This is the wheel-side half of a gearbox that is also a toy car's swing arm. Origin: axle axis on the seam; x toward the chassis, y up, z out to the wheel.

- **Axle:** 5 mm. Its 9 mm clip ends at z 11.6 and its 6 mm hexagon starts at 29.6.
- **Gears:** up to 21.8 mm across, on the axle and on a 3 mm pin at (14, 0), which ends at z 14.2. They reach z 10.9.
- **Motor:** 20 x 15 mm can along x from 29 to 54, 6 mm nose.
- **Hinge rod:** 4 mm at (49, 13.5).
- **Shock eye:** 5 mm wide, centred at (7, 27, 3), on an M3 bolt.
- **Inner half:** 2.2 mm screws at (25.5, ±9.3) and (50, -15.8); round each of the first two a tapered spigot, 4.2 mm across and 1 mm high.
- **Motor leads:** two of 1 mm, out through the chassis end on the seam at y -7.5.
- **Room:** chassis wall at z 9.5 beyond x 43; wheel from z 22, open round the axle to z 34.

Landings put 100 N on the wheel at z 42. Make 60,000 a year.

One moulding in PA6-GF30 gives gear case, axle bearing and suspension arm, and the glass fibre stiffens it against the wheel's overhang.

The depth follows the contents. Beyond x 43, over the motor's rear, the half is 9.1 mm deep and clears the chassis wall by 0.4. Over the gears and the motor's front it steps out to 16 mm. Walls are about 1.6 mm, with coved floors.

An 8.6 mm nose reaches to z 29.45, inside the wheel, which shortens the axle's overhang. Its bore is 5.1 mm at the outer end and opens inward for the mould's core. The axle's clip runs against a boss at 11.7 and its hexagon against the nose, so the axle is held both ways.

The ceiling that carries the nose is 2.5 mm thick, out to the walls. The axle's inner end turns in the other half near z -5.5, so a landing presses on the nose's end with 100 x 47.5 / 35 = 136 N. At 14.7 mm from the ceiling's middle that makes 2000 N mm. As a clamped plate of 11.7 mm radius, the ceiling sees about 2 x 2000 / (11.7 x 2.5²) = 55 MPa, against some 110 for moist PA6-GF30. At the walls' 1.6 mm it would see 130 MPa, more than the material bears. The extra 0.9 mm lies inside, where it clears the gears by 2.6 mm, and a 1 mm fillet eases the nose's root.

A rib with a half bore seats the motor's nose and keeps its pinion in mesh. A 3 mm cheek from z 6 to 9 takes one side of the shock bolt. The steel that forms its inner face draws toward the seam, so the patch of wall below the cheek leans the other way from the rest, from y 13.5 at the seam to 13.6 at the cheek. With the other walls' draft it would be 0.1 mm wider at the seam: an undercut. Tapered seats on the seam align the halves, and the two main screw heads sit in deep wells, 3 mm from it.

The part in CadQuery (millimetres):

```python
"""Arm outer B."""

from math import atan2, cos, degrees, radians, sin, tan
import cadquery as cq

DRAFT, RIB_DRAFT = 1.0, 0.6
THIN = 1.6
PLAY = 0.1
COVE = 0.8
SMALL_CLEAR = 2.4
SMALL_HEAD = 4.6
LARGE_CLEAR = 3.2
MODULE = 0.5
BIG_Z = 42
SMALL_Z = 14
PIN_SEAT = 3.02
STEP_GAP = MODULE * (BIG_Z + SMALL_Z) / 2
STEP_TOP = 7.5
STEP_RISE = 4.9
FIRST_STEP = -1.5
END_PLAY = 0.2
MOTOR_D = 20
MOTOR_BACK = 15
MOTOR_NOSE = 6
TAB_X = 7.5
ARM_END, ARM_TAIL, ARM_STEP, ARM_HALF, ARM_SIDE, ARM_BULGE, ARM_NOSE = 13.3, -58, -43, 13.5, 9.1, 16, 29.45
ARM_CEILING = ARM_BULGE - 2.5  # thicker than the walls, as it carries the nose
ARM_PIVOT, ARM_EYE, ARM_LUG = (-49, 13.5), (-7, 27), (-50, -15.8)
ARM_SCREWS, ARM_SCREW_SEAT, ARM_SPIGOT = [(-25.5, 9.3), (-25.5, -9.3)], 3, 4.2
ARM_PIN, ARM_PIN_FOOT, ARM_PIN_L = (-STEP_GAP, 0), -7.8, 22
OUTPUT_AT = 6.2
OUTPUT_FACE = 4.7
AXLE_D = 5
AXLE_CLIP_AT = OUTPUT_AT + OUTPUT_FACE
AXLE_CLIP_T = 0.7
CHEEK, FORK_GAP = 3, 6
ROD_D = 4


def polar(r, angle, about=(0, 0)):
    return (about[0] + r * cos(radians(angle)), about[1] + r * sin(radians(angle)))


def heading(a, b):
    return degrees(atan2(b[1] - a[1], b[0] - a[0]))


def rect(x0, y0, x1, y1):
    return [(x0, y0), (x1, y0), (x1, y1), (x0, y1)]


def inset(points, by):
    """The counterclockwise polygon with its sides moved inward, all by one amount or each by its own."""
    count, moved = len(points), []
    by = by if isinstance(by, list) else [by] * count
    for k, (x, y) in enumerate(points):
        n, m = polar(1, heading(points[k - 1], (x, y)) + 90), polar(1, heading((x, y), points[(k + 1) % count]) + 90)
        cross = n[0] * m[1] - n[1] * m[0]
        moved.append((x + (by[k - 1] * m[1] - by[k] * n[1]) / cross, y + (by[k] * n[0] - by[k - 1] * m[0]) / cross))
    return moved


def sketch(points, z=0, r=0, corners=None):
    """A polygon at height z; r rounds all corners, or those that a selector names."""
    wire = cq.Wire.makePolygon([cq.Vector(x, y, z) for x, y in points], close=True)
    return wire.fillet2D(r, cq.Workplane(obj=wire).vertices(corners).vals()) if r else wire


def pad(outline, z0, z1, draft=DRAFT, r=0, corners=None):
    """Extrudes an outline from z0 to z1, narrowing by the draft."""
    lean = abs(z1 - z0) * tan(radians(draft))
    tip_r = r and r - lean
    ends = [sketch(outline, z0, r, corners), sketch(inset(outline, lean), z1, tip_r, corners)]
    return cq.Workplane(obj=cq.Solid.makeLoft(ends, True))


def rib(outline, tip, root):
    """A rib that has the outline at its tip and thickens toward the root."""
    return pad(outline, tip, root, -RIB_DRAFT)


def peg(places, d, z0, z1, draft=0.0):
    """Round features of diameter d at z0, narrowing toward z1."""
    high, way = abs(z1 - z0), cq.Vector(0, 0, 1 if z1 > z0 else -1)
    tip = d / 2 - high * tan(radians(draft))
    seats = [cq.Vector(x, y, z0) for x, y in places]
    if draft:
        return cq.Workplane().newObject([cq.Solid.makeCone(d / 2, tip, high, s, way) for s in seats])
    return cq.Workplane().newObject([cq.Solid.makeCylinder(d / 2, high, s, way) for s in seats])


def boss(places, d, tip, root):
    return peg(places, d, tip, root, -RIB_DRAFT)


def lead_in(places, d, mouth, way, size=0.4):
    """A chamfer at the mouth of a hole that runs up (1) or down (-1) from there."""
    return peg(places, d + 2 * size, mouth, mouth + way * (size + 0.2), 45)


def cove(body, z, r=COVE):
    """Rounds the corners in which the walls meet the floor at height z."""
    return body.edges(cq.selectors.BoxSelector((-99, -99, z - 0.01), (99, 99, z + 0.01))).fillet(r)


ARM = rect(ARM_TAIL, -ARM_HALF, ARM_END, ARM_HALF)
ARM_GEAR_ROOM = rect(ARM_STEP, -ARM_HALF, ARM_END, ARM_HALF)
ARM_CHEEK = [(ARM_EYE[0] - 7, ARM_HALF - 1), (ARM_EYE[0] + 4.5, ARM_HALF - 1), (ARM_EYE[0] + 4.5, ARM_EYE[1] + 4.5), (ARM_EYE[0] - 4.5, ARM_EYE[1] + 4.5)]
ARM_CHEEK_R, ARM_WIRES = 4, (ARM_TAIL, -TAB_X)

# The outside
half = (
    pad(ARM, 0, ARM_SIDE, r=2)
    .union(pad(ARM_GEAR_ROOM, 0, ARM_BULGE, r=2))
    .union(peg([(0, 0)], 8.6, ARM_BULGE, ARM_NOSE, DRAFT))
)
half = half.edges(cq.selectors.NearestToPointSelector((0, 0, ARM_BULGE))).fillet(1)  # the nose's root
patch = [(inset(ARM_CHEEK, [0, 0, ARM_CHEEK[2][1] - ARM_HALF - lean, 0]), z) for lean, z in ((0, 0), (0.1, FORK_GAP))]
half = (
    half
    # below the cheek the wall leans outward, as the steel there draws toward the seam
    .union(cq.Workplane(obj=cq.Solid.makeLoft([sketch(points, z) for points, z in patch], True)))
    .union(peg([ARM_PIVOT], ROD_D + 3.4, 0, ARM_SIDE, DRAFT))
    .union(peg([ARM_LUG], 5.6, 0, ARM_SCREW_SEAT, DRAFT))
    .union(pad(ARM_CHEEK, FORK_GAP, FORK_GAP + CHEEK, r=ARM_CHEEK_R, corners=">Y"))
)

# The room, the motor's cradle, the pivot's tube and the wires' way
floor = ARM_SIDE - 1.5
half = cove(half.cut(pad(inset(ARM, THIN), 0, floor, r=1.2)), floor)
half = cove(half.cut(pad(inset(ARM_GEAR_ROOM, THIN), 0, ARM_CEILING, r=1.2)), ARM_CEILING)
half = half.union(boss([ARM_PIVOT], ROD_D + 2.8, 0, floor))
for y0, y1 in ((MOTOR_D / 2 + 0.1, ARM_HALF - 1), (1 - ARM_HALF, -MOTOR_D / 2 - 0.1)):
    half = half.union(rib(rect(-52.6, y0, -51.4, y1), 0, floor))
    half = half.union(rib(rect(-35.6, y0, -34.4, y1), 0, ARM_CEILING))
nose = ARM_PIN[0] - MOTOR_BACK
half = (
    half
    .union(rib(rect(nose + 0.2, -8, nose + 1.4, 8), 0, ARM_CEILING))  # seats the motor's nose, and so holds the pinion in mesh
    .cut(cq.Workplane("YZ", origin=(nose - 1, 0, 0)).circle((MOTOR_NOSE + 0.06) / 2).extrude(3))
    .cut(peg([ARM_PIVOT], ROD_D + 0.15, ARM_SIDE, 0, -0.5))
    .cut(lead_in([ARM_PIVOT], ROD_D + 0.15, ARM_SIDE, -1))
    .cut(peg([ARM_EYE], LARGE_CLEAR, 0, 12))
    .cut(cq.Workplane("YZ", origin=(ARM_TAIL - 1, ARM_WIRES[1], 0)).circle(3.4 / 2).extrude(1 + THIN + 0.3))
)

# The seats of the axle, the pin and the screws
clip_face, pin_face = AXLE_CLIP_AT + AXLE_CLIP_T + PLAY, FIRST_STEP + STEP_RISE + STEP_TOP + END_PLAY
half = (
    half
    .union(boss([(0, 0)], AXLE_D + 3.4, clip_face, ARM_CEILING))
    .union(boss([ARM_PIN], AXLE_D + 2.6, pin_face, ARM_CEILING))
    .union(boss(ARM_SCREWS, 6.6, 0, ARM_CEILING))
    .cut(peg([(0, 0)], AXLE_D + 0.1, ARM_NOSE, OUTPUT_AT, -0.5))
    .cut(peg([ARM_PIN], PIN_SEAT, OUTPUT_AT, ARM_PIN_FOOT + ARM_PIN_L + 0.2))
    .cut(lead_in([ARM_PIN], PIN_SEAT, pin_face, 1))
    .cut(peg(ARM_SCREWS, ARM_SPIGOT + PLAY, 0, 1 + PLAY, 8))  # seats for the other half's spigots
    .cut(peg(ARM_SCREWS, SMALL_HEAD - 0.2, ARM_SCREW_SEAT, ARM_BULGE, -0.5))
    .cut(peg(ARM_SCREWS + [ARM_LUG], SMALL_CLEAR, 0, ARM_SCREW_SEAT))
    .cut(pad(rect(ARM_LUG[0] - 2.4, -20, ARM_LUG[0] + 2.4, 0.2 - ARM_HALF), ARM_SCREW_SEAT, ARM_SIDE, -DRAFT))
)

result = half.mirror("YZ")
```
